A small gear motor drives a cable reel through one pair of spur gears. The motor's gear is wanted.

- Mating gear: module 1, 20° pressure angle, 90 teeth, 6 mm wide, hard-anodised aluminium; 55 mm between centres.
- Motor shaft: 8 mm with a flat. The gearhead's pilot face lies 10 mm before the mating gear's near face.
- The motor is fitted with its gear already on, through a 25 mm hole in an 8 mm plate. The plate ends 3 mm before the mating gear.
- The reel's flange runs directly against the mating gear's far face and overlaps the motor's axis.
- Worst torque: 2.4 N m, when the motor's brake holds.
- Damp bay, little lubrication.
- 30 a year.

The 55 mm centres and 90 teeth fix 20 teeth. Their 22 mm tip diameter passes the 25 mm hole, so motor and gear go in as one.

The teeth are 5 mm wide, not 6, which leaves 1 mm to the reel's flange. At the brake's 2.4 N m the tooth force is 240 N. With a form factor of 0.32 that bends the root at 240 / (5 × 1 × 0.32) = 150 MPa, the highest load it sees. Each tooth is thinned by 0.1 mm for backlash.

A 16 mm hub, 8 mm long, reaches back into the plate's hole and stops 2 mm short of the pilot. It holds an M3 set screw that bears on the shaft's flat, so the toothed part stays whole.

C360 brass runs against hard anodising with little grease and does not rust. The blank is turned and reamed to 8 mm, then hobbed with a standard cutter.

The part in FreeCAD (millimetres):

```python
"""Reel pinion."""

import math
import FreeCAD as App
import Part
from FreeCAD import Vector

GEAR_MODULE = 1
REEL_PINION_TEETH = 20
GEAR_W = 6
REEL_PINION_W = 5
BACKLASH = 0.1


def polar(r, angle):
    return Vector(r * math.cos(math.radians(angle)), r * math.sin(math.radians(angle)), 0)


def disc(d, z0, z1):
    return Part.makeCylinder(d / 2, abs(z1 - z0), Vector(0, 0, min(z0, z1)))


def gear_outline(teeth):
    """Involute teeth of 20 degrees, one of them on +x."""
    pitch = GEAR_MODULE * teeth / 2
    base, root, tip = pitch * math.cos(math.radians(20)), pitch - 1.25 * GEAR_MODULE, pitch + GEAR_MODULE
    involute = lambda r: math.sqrt(max((r / base) ** 2 - 1, 0)) - math.acos(min(base / r, 1))
    half = lambda r: math.degrees((math.pi * GEAR_MODULE / 2 - BACKLASH) / (2 * pitch) + involute(pitch) - involute(r))
    start = max(root, base)
    radii = (start, (start + tip) / 2, tip)
    edges = []
    for k in range(teeth):
        mid = k * 360 / teeth
        right = [polar(r, mid - half(r)) for r in radii]
        left = [polar(r, mid + half(r)) for r in reversed(radii)]
        foot = polar(root, mid + half(start))
        if start > root:
            edges.append(Part.makeLine(polar(root, mid - half(start)), right[0]))
        edges.append(Part.Arc(*right).toShape())
        edges.append(Part.Arc(right[-1], polar(tip, mid), left[0]).toShape())
        edges.append(Part.Arc(*left).toShape())
        if start > root:
            edges.append(Part.makeLine(left[-1], foot))
        edges.append(Part.makeLine(foot, polar(root, mid + 360 / teeth - half(start))))
    return Part.Face(Part.Wire(edges))


piece = gear_outline(REEL_PINION_TEETH).extrude(Vector(0, 0, REEL_PINION_W))
piece = piece.fuse(disc(16, -8, 0)).removeSplitter()
piece = piece.cut(disc(8, -8, GEAR_W))
piece = piece.cut(Part.makeCylinder(3 / 2, 5, Vector(8, 0, -4), Vector(-1, 0, 0)))

result = piece
Part.show(result)
```
